Crumbs and spilled drinks must stay out of a prosthetic hand's finger joints, and the wearer needs grip. Design the outer skin, 25 a year.

Positions are forward, toward the thumb and up, in mm from the wrist ring's face centre. The hand ends in a round platform, 43 across, from (8, 1, -1) to (16, 1, -1). The palm is up to 80 wide. Finger pivots: (104.5, 28.5, 5), (109, 9.5, 7), (100, -9.5, 5), (92, -28.5, 5), with 19 between neighbours and housings 16.4 wide. First links are 36 long, tips 43, 44, 41 and 34. The thumb, 75 long, swings 95° about the line (17, 0); its knuckle lies 46 forward and 21.5 out from that line.

Knuckles bend 90° and middle joints 98°. The springs that straighten the middle joints give only about 8 N mm near straight, so the skin must hardly resist. At rest the index finger is bent 56° to meet the thumb, and the others 17°; the thumb is swung 11° outward from straight down, and bent 64.5°. A camera's adhesive tape, 45.5 x 30, must reach the hard shell on the back, from 51 to 96 forward and from -8 to 22 toward the thumb. It must come off for service.

With 8 N mm of spring, stiffness decides this part. It is one skin of soft silicone, 20 Shore A, with a wall of 0.8 mm. Two walls also fit into the 2.6 mm between neighbouring finger housings. One piece from cuff to tips leaves no seams at the joints. It is pressed round a core and peeled off, which such a soft skin allows.

The core ends 0.2 to 0.4 mm beyond each tip, and the outside at least 0.8 mm beyond the core. If the core ran on to the end of the outside's ribs, the wall there would be only about 0.5 mm, and the skin would run on empty past the thumb by 5 mm, the little finger by 3 and the ring finger by 2. That length is solid silicone.

It is pressed, and drawn, with the index finger bent 17° like the others, and neighbouring fingers spread by 3°. In the resting pose, with index finger and thumb meeting, the skin would be relaxed in the pinch, but the price is too high. Straightening the index finger would stretch its palm side by 14 mm, 23 % of 59 mm. At about 0.6 MPa, a strip 15 mm wide and 0.8 mm thick then pulls with 1.7 N, 5.4 mm from the middle joint's axis: 9 N mm against the spring's 8, so the finger would stop short of straight.

Nor could the resting pose be pressed. The skins of index finger and thumb would come within 0.2 mm of each other, and those of neighbouring fingers, without the spread, within 0.7 mm, too little for a mould's wall. The pose chosen leaves about 2 mm for the walls between the fingers. Straightening from 17° stretches the palm side by 4 mm, 6 % of 69 mm, which leaves about 2 N mm of resistance; this has to be tested. In the pinch the finger's drive then stretches the skin, not the spring.

A broad web joins thumb and palm, so the skin has length to fold and stretch as the thumb swings.

The cuff is 2.5 mm thick at its edge, and thicker toward the thumb. Its bore is 39 mm and runs on to 15 forward, so that it grips 7 mm of the 43 mm platform by its own stretch and still rolls off. A stretch of 10 %, at about 0.06 MPa, presses with about 6 N in all. A bore of 42.4 mm that reached only 2 mm onto the platform would stretch by 1.4 %, and press with under 0.3 N. Adhesive does not hold on silicone, so a window on the back lets the camera's tape reach the shell, and the tape fills it. The window's edge only butts on the tape, up to 0.3 mm clear of the shell, and at the front up to 1.6 mm where it crosses the shell's two hollows between the knuckles, so a spill would run in under the skin. A bead of neutral-cure silicone, laid under that edge, seals it to the shell, and fills the gap over the hollows; it is peeled off for service and renewed.

The part in CadQuery (millimetres):

```python
"""Glove. One skin of 20 Shore A from the cuff to the five tips, which keeps dirt and water out of the joints; it stretches and folds as they move."""

import math
import cadquery as cq

X, Y, Z = cq.Vector(1, 0, 0), cq.Vector(0, 1, 0), cq.Vector(0, 0, 1)


def shift(x, y=0, z=0):
    return cq.Location(cq.Vector(x, y, z))


def turn(axis, angle):
    return cq.Location(cq.Vector(0, 0, 0), axis, angle)


ARM_RISE, WRIST_HEIGHT = 30, 143.3
FINGERS = {"index": (104.5, 28.5, 5, 17, 4.5), "middle": (109, 9.5, 7, 17, 1.5), "ring": (100, -9.5, 5, 17, -1.5), "little": (92, -28.5, 5, 17, -4.5)}  # knuckle pivot x, y, z; then, as the skin is pressed, the knuckle's angle and its turn toward the thumb
THUMB_Y, THUMB_X, THUMB_OUT = 17, 46, 21.5  # the swing axis; the flexion pivot along it and out from it
THUMB_SWING = 11
THUMB_FLEX = 64.5
BASE_DRUM = 4
TENDON_D = 0.6
JOINT = (36, 5)
CORE_DRUM = 3.65
COUPLING = round((BASE_DRUM + TENDON_D / 2) / (CORE_DRUM + TENDON_D / 2), 2)  # middle joint to knuckle, from the tendons' two drums
PLATFORM_X, PLATFORM_T, PLATFORM_R, PLATFORM_AT = 8, 8, 21.5, (1, -1)
PALM_X = PLATFORM_X + PLATFORM_T
SEAM = 0.1
GLOVE, GLOVE_GRIP, CUFF_FROM, CUFF_TO, CUFF_R = 0.8, 2, 7, 15, 22  # the cuff's bore is smaller than the platform by the grip, all round
GLOVE_PALM = [(10, -20.8, 22.8, -22.8, 20.8, (2, 2), -1), (17, -21.7, 27.3, -23, 21, (2, 2.1), -0.5), (28, -24.5, 28.6, -21.5, 21.3, (2.5, 2.4), 1), (43, -30.2, 31.9, -16.4, 23, (3.2, 2.8), 4), (58, -35.2, 37.2, -13, 25.9, (3.8, 3.4), 6),
              (72, -38.7, 39.8, -10.8, 28.7, (4.5, 4.2), 7), (86, -39.2, 40.3, -10.2, 31.2, (5, 4.6), 7), (98, -39.2, 40.3, -10, 31.9, (5, 4.6), 7), (106, -39.4, 40, -9.2, 31.2, (5.6, 5.2), 7), (118.5, -39.8, 39.6, -5.8, 27.8, (6, 5.2), 7)]
GLOVE_END, KNUCKLE_ARCH = (5, "dome"), (50, 11, 63)  # the palm's front is rounded, and bowed along the knuckles: x where the bow begins, y of its crown, and its radius
ROOT_RIBS = [((-6, 20.4), (-6, -9), 8.5, 5, 4), ((1, 21), (0.5, -9), 8.5, 5, 4)]  # about the knuckle
LINK_RIBS = [((-2, 19.6), (9, -3), 8.4, 5.5, 3.5), ((11, 18.6), (15, 0.6), 7.2, 3.2, 3), ((21, 18.5), (22, 0.6), 7, 2.8, 4), ((29, 18.9), (28, 0.3), 8.2, 3.3, 3.8), ((35.5, 19.4), (32.5, 0.2), 8.5, 3.6, 3.6)]  # along the first link
JOINT_RIBS = {name: ((0.5, 14.3), (1.2, -5), 8.6, 3.9, 3.6) for name in FINGERS}  # each halves its middle joint's angle
TIP_RIBS = [((6, 12.1), (7, -3.5), 8.2, 3.8, 3.8), ((15, 10.8), (15, -2.3), 7.1, 3.3, 3.3)]  # from the middle joint on
END_RIBS = {"index": [((25, 11.3), (25, -1.9), 6.4, 3.3, 3.3), ((31.8, 10.2), (31, -2.1), 6.4, 3.2, 3.1), ((34.4, 7.6), (34, -2.7), 6.4, 4.5, 3.2), ((37, 7.1), (37, -2.8), 6.4, 5.5, 3.8), ((41.5, 6.3), (41.5, 1.3), 5.7, 5, 5), ((44.2, 5.1), (44.2, 3.6), 3.8, 3, 3)],
            "middle": [((25, 10.2), (25, -2.1), 6.4, 3.2, 3.2), ((31.8, 8), (31, -3.7), 6.3, 3, 2.9), ((34.4, 4.9), (34, -4.6), 6.2, 4, 3), ((37, 3.9), (37, -4.3), 5.9, 4.5, 4), ((42, 2.2), (42, -2), 4.9, 5, 5), ((44.8, 0.7), (44.8, -0.5), 2.6, 3, 3)],
            "ring": [((25, 10.2), (25, -2.1), 6.4, 3.2, 3.2), ((31.8, 7.9), (31, -3.9), 6.3, 3, 2.9), ((34.4, 4.3), (34, -5), 6.2, 4, 3), ((37, 2.8), (37, -4.6), 5.9, 4.5, 3), ((40.7, 1), (40.7, -3.2), 4.7, 4.5, 3), ((42.7, -0.9), (42.7, -2.1), 2.4, 3, 3)],
            "little": [((24, 9.4), (24, -2.1), 6.3, 3.2, 3.2), ((29.2, 7.7), (28, -3.1), 6.2, 3, 3), ((31.8, 4.2), (31, -3.7), 6, 4, 3), ((35, 2.2), (35, -2), 4.7, 4, 3), ((37, 0.8), (37, -0.4), 2.4, 3, 3)]}
BALL_RIBS = [((15.5, 1), (73, 1), 9.6, 6, 2.5), ((14.5, -7), (68, -7), 11.2, 7, 2.8), ((17.6, -15), (61, -13), 11.2, 6, 3.8), ((23.6, -23), (58.5, -18.5), 11, 5, 5), ((28.5, -31), (57.6, -23), 10.8, 5, 5)]  # the thumb's ball and web, from the thumb's swing axis
THUMB_RIBS = [((-39, 14), (-22.3, -5.6), 10.2, 5, 2.8), ((-31, 14), (-19, -3), 8.4, 4.5, 2.8), ((-16, 13.5), (-12.5, -2.5), 6.8, 2.8, 2.8), ((-4, 13.8), (-4, -2.8), 7.3, 3, 3.8), ((4, 14.6), (4, -2.9), 7.7, 5, 4.4), ((16, 12.6), (16, -2.4), 6.9, 3, 3),
              ((28, 10.1), (28, -1.9), 6.4, 2.8, 2.8), ((32.5, 8.5), (32, -1.2), 6.2, 3.6, 3.4), ((37.5, 8.8), (37.5, 3.8), 5.7, 5, 5), ((41.8, 11), (42.4, 7), 5, 2.6, 2.6), ((44.2, 10), (44.3, 8.8), 2.2, 2.4, 2.4)]  # along the thumb, from a point 36 mm past its knuckle
CORE_ENDS = {"index": 43.5, "middle": 44.2, "ring": 41.1, "little": 34.3, "thumb": 39.6}  # just past each hard tip, from the middle joint, or from that point of the thumb
CLIP_AT = (36.5, 7, 27.3)
CLIP_SLOPE = 10.5
CLIP_L = 60
CLIP_W = 30
CLIP, TAPE = shift(*CLIP_AT) * turn(Y, -CLIP_SLOPE), (14.5, CLIP_L)
LEAF_UNDER = -1


def section(x, y0, y1, z0, z1, n, mid, slope, side, bow=0, crown=0):
    """The outline across X at x: y0 to y1 wide at height mid, z0 to z1 high. n: 2 an ellipse, 3 full, 6 nearly square; (above, below) if they differ. Both halves lean in from mid by slope, the draft. bow curves it back on both sides of y = crown."""
    y, half, edges = (y0 + y1) / 2, (y1 - y0) / 2, []
    for high, power in zip((z1 - mid, z0 - mid), n if isinstance(n, tuple) else (n, n)):
        if abs(high) < 1e-6:
            edges.append(cq.Edge.makeLine(cq.Vector(x, y1, mid), cq.Vector(x, y0, mid)))
            continue
        lean = min(slope * abs(high), 0.6 * half)
        turns = [k * math.pi / 400 for k in range(401)]
        rise = [abs(math.sin(t)) ** (2 / power) if 0 < k < 400 else 0 for k, t in enumerate(turns)]
        fine = [cq.Vector(x, y + (half - lean * r) * math.copysign(abs(math.cos(t)) ** (2 / power), math.cos(t)), mid + high * r) for t, r in zip(turns, rise)]
        fine = [p - cq.Vector(bow * (p.y - crown) ** 2 / 2, 0, 0) for p in fine] if bow else fine
        run = [0]
        for a, b in zip(fine, fine[1:]):
            run.append(run[-1] + (b - a).Length)
        points = [fine[0]]
        for k in range(1, 12):
            s = run[-1] * k / 12
            i = sum(r <= s for r in run) - 1
            points.append(fine[i] + (fine[i + 1] - fine[i]) * ((s - run[i]) / (run[i + 1] - run[i])))
        points.append(fine[-1])
        ways = [cq.Vector(0, -lean, way * high).normalized() * (run[-1] / 12) for way in (1, -1)]
        edges.append(cq.Edge.makeSpline(points, tangents=ways, parameters=list(range(13)), scale=False))
    if side:
        edges = [edges[side < 0], cq.Edge.makeLine(cq.Vector(x, y0, mid), cq.Vector(x, y1, mid))]
    return cq.Wire.assembleEdges(edges)


def rounded(s, depth, how):
    """Rows that close the end s over depth: a "dome", a barrel about "y" or "z" (which narrows at its tip, for draft), or "flat" with an edge of that radius."""
    x, y0, y1, z0, z1, n, mid = s
    y, out = (y0 + y1) / 2, []
    for f in (0.12, 0.2, 0.3, 0.4, 0.5, 0.6, 0.7, 0.8, 0.87, 0.93, 0.97, 0.99, 1):
        fy, fz = {"dome": (f, f), "y": (1, f), "z": (f, 1 - (1 - f) ** 4 * 1.3), "flat": (1, 1)}[how]
        edge = abs(depth) * (1 - f) * (how == "flat")
        out.append((x + depth * (1 - math.sqrt(1 - f * f)), y + (y0 - y) * fy + edge, y + (y1 - y) * fy - edge, mid + (z0 - mid) * fz + edge, mid + (z1 - mid) * fz - edge, n, mid))
    return out


def eased(flat, steps, count):
    """Rows of numbers at even steps, on curves that pass through the given ones and never overshoot them: a loft through uneven sections bulges."""
    rates = [[(v - u) / h for u, v in zip(a, b)] for a, b, h in zip(flat, flat[1:], steps)]
    slopes = [rates[0], *([2 * p * q / (p + q) if p * q > 0 else 0 for p, q in zip(a, b)] for a, b in zip(rates, rates[1:])), rates[-1]]
    out = []
    for i in range(count):
        s, k = i * sum(steps) / (count - 1), 0
        while k < len(steps) - 1 and s > steps[k]:
            s, k = s - steps[k], k + 1
        t, h = s / steps[k], steps[k]
        out.append([(1 + 2 * t) * (1 - t) ** 2 * a + t * (1 - t) ** 2 * h * p + t * t * (3 - 2 * t) * b + t * t * (t - 1) * h * q for a, b, p, q in zip(flat[k], flat[k + 1], slopes[k], slopes[k + 1])])
    return out


def even(rows, least):
    flat = [(*r[:5], *(r[5] if isinstance(r[5], tuple) else (r[5], r[5])), r[6]) for r in rows]
    steps = [math.hypot(b[0] - a[0], max(abs(v - u) for u, v in zip(a[1:5], b[1:5]))) for a, b in zip(flat, flat[1:])]
    return [(*r[:5], (r[5], r[6]), r[7]) for r in eased(flat, steps, min(max(round(sum(steps) / 15), least), 40))]


def laid(rows, wall, start, end, past, least):
    rows = [(*r[:5], r[5] if len(r) > 5 else 2.5, r[6] if len(r) > 6 else (r[3] + r[4]) / 2) for r in rows]
    if wall:
        slope = lambda k, i: (rows[min(k + 1, len(rows) - 1)][i] - rows[max(k - 1, 0)][i]) / (rows[min(k + 1, len(rows) - 1)][0] - rows[max(k - 1, 0)][0])
        rows = [(r[0], *(r[i] + wall * math.hypot(1, slope(k, i)) * (1 if i % 2 else -1) for i in range(1, 5)), *r[5:]) for k, r in enumerate(rows)]
    for way, how in ((1, start), (-1, end)):
        first, rest = (rows[0], rows[1:]) if way > 0 else (rows[-1], rows[-2::-1])
        first = (first[0] + way * (wall if how else -past * bool(wall)), *first[1:])
        rows = ((rounded(first, way * max(how[0] - wall, 1), how[1]) if how else [first]) + rest)[::way]
    return even(rows, least)


BEND = {name: COUPLING * finger[3] for name, finger in FINGERS.items()}


def glove_ribs(digit):
    """A digit's ribs, in the frame of its base."""
    runs = [(CARRIER, BALL_RIBS), (KNEE[digit], THUMB_RIBS)] if digit == "thumb" else [(BASE[digit], ROOT_RIBS), (SEGMENT[digit], LINK_RIBS), (KNEE[digit] * turn(Y, BEND[digit] / 2), [JOINT_RIBS[digit]]), (TIP[digit], TIP_RIBS + END_RIBS[digit])]
    seen = lambda frame, x, z: (BASE[digit].inverse * frame * shift(x, 0, z)).toTuple()[0][::2]
    return [(*seen(frame, *back), *seen(frame, *palm), *rest) for frame, ribs in runs for back, palm, *rest in ribs]


def stall(digit, wall):
    """A digit of the glove, filled: to its inside, or with the wall to its outside."""
    ribs = glove_ribs(digit)
    ribs = eased(ribs, [math.sqrt(math.dist(a[:4], b[:4])) for a, b in zip(ribs, ribs[1:])], 3 * len(ribs))
    sections = []
    for before, (*ends, half, above, below), after in zip([ribs[0], *ribs], ribs, [*ribs[1:], ribs[-1]]):
        ways = [cq.Vector(after[k] - before[k], 0, after[k + 1] - before[k + 1]) for k in (0, 2)]
        back, palm = (cq.Vector(ends[k], 0, ends[k + 1]) + way.normalized().cross(cq.Vector(0, out * wall, 0)) for k, way, out in zip((0, 2), ways, (1, -1)))
        half, high = half + wall * min(math.hypot(1, 2 * (after[4] - before[4]) / (ways[0] + ways[1]).Length), 1.2), (back - palm).Length / 2
        plane = cq.Plane((back + palm) * 0.5, Y.cross(back - palm), back - palm)
        sections.append(section(0, -half, half, -high, high, (above, below), 0, 0, 0).moved(cq.Location(plane)))
    return cq.Solid.makeLoft(sections).moved(ARM.inverse * BASE[digit])


def glove_palm(wall):
    (start, crown, radius), (*rows, last) = KNUCKLE_ARCH, laid(GLOVE_PALM, -wall, None, GLOVE_END, 0, 40)
    bow = lambda x: math.sin(math.pi / 2 * max(x - start, 0) / (last[0] - start)) ** 2 / radius
    end = shift(last[0] - crown**2 / (2 * radius)) * turn(Z, -math.degrees(crown / radius))
    return cq.Solid.makeLoft([*(section(*row, 0, 0, bow(row[0]), crown) for row in rows), section(0, *last[1:], 0, 0).moved(end)])


def glove_blank():
    blank = (
        cq.Workplane("YZ", origin=(CUFF_FROM, 0, 0))
        .center(*PLATFORM_AT)
        .circle(CUFF_R)
        .extrude(PALM_X - SEAM - CUFF_FROM)  # the cuff is a thick, solid ring
        .edges("%CIRCLE")
        .fillet(0.5)
        .union(glove_palm(GLOVE))
    )
    for digit in DIGITS:
        blank = blank.union(stall(digit, GLOVE))
    return blank.cut(clip_window(*TAPE).val().moved(CLIP))  # the camera's tape fills a window, since it doesn't stick to silicone; a bead of neutral-cure silicone seals the edge to the shell


def glove_core():
    core = cq.Workplane(obj=glove_palm(0))
    for digit in DIGITS:
        beyond = cq.Workplane("YZ", origin=(CORE_ENDS[digit], 0, 0)).circle(13).extrude(10)
        core = core.union(stall(digit, 0)).cut(beyond.val().moved(ARM.inverse * TIP[digit]))  # beyond the tip, the skin is solid
    core = core.cut(cq.Workplane("YZ").circle(50).extrude(CUFF_TO))  # the palm's room begins where the cuff's bore ends
    return core.union(cq.Workplane("YZ").center(*PLATFORM_AT).circle(PLATFORM_R - GLOVE_GRIP).extrude(CUFF_TO + 1))  # the cuff grips the platform


def clip_window(start, end):
    return (
        cq.Workplane("XY")
        .box(end - start, CLIP_W, 8, centered=(False, True, False))
        .edges("|Z and >X")
        .fillet(2)
        .translate((start, 0, LEAF_UNDER - 8))
    )


ARM = shift(0, 0, WRIST_HEIGHT) * turn(Y, ARM_RISE) * turn(Z, 180)
CARRIER = ARM * shift(0, THUMB_Y, 0) * turn(X, THUMB_SWING)
DIGITS = [*FINGERS, "thumb"]
FLEX = {**{name: f[3] for name, f in FINGERS.items()}, "thumb": THUMB_FLEX}
BASE = {**{name: ARM * shift(*f[:3]) * turn(Z, f[4]) for name, f in FINGERS.items()}, "thumb": CARRIER * cq.Location(cq.Plane(cq.Vector(THUMB_X, 0, -THUMB_OUT), cq.Vector(0, 0, -1), cq.Vector(-1, 0, 0)))}
SEGMENT = {name: BASE[name] * turn(Y, FLEX[name]) for name in DIGITS}
KNEE = {name: SEGMENT[name] * shift(JOINT[0], 0, JOINT[1]) for name in DIGITS}
TIP = {**{name: KNEE[name] * turn(Y, BEND[name]) for name in FINGERS}, "thumb": KNEE["thumb"]}

result = glove_blank().cut(glove_core())
```
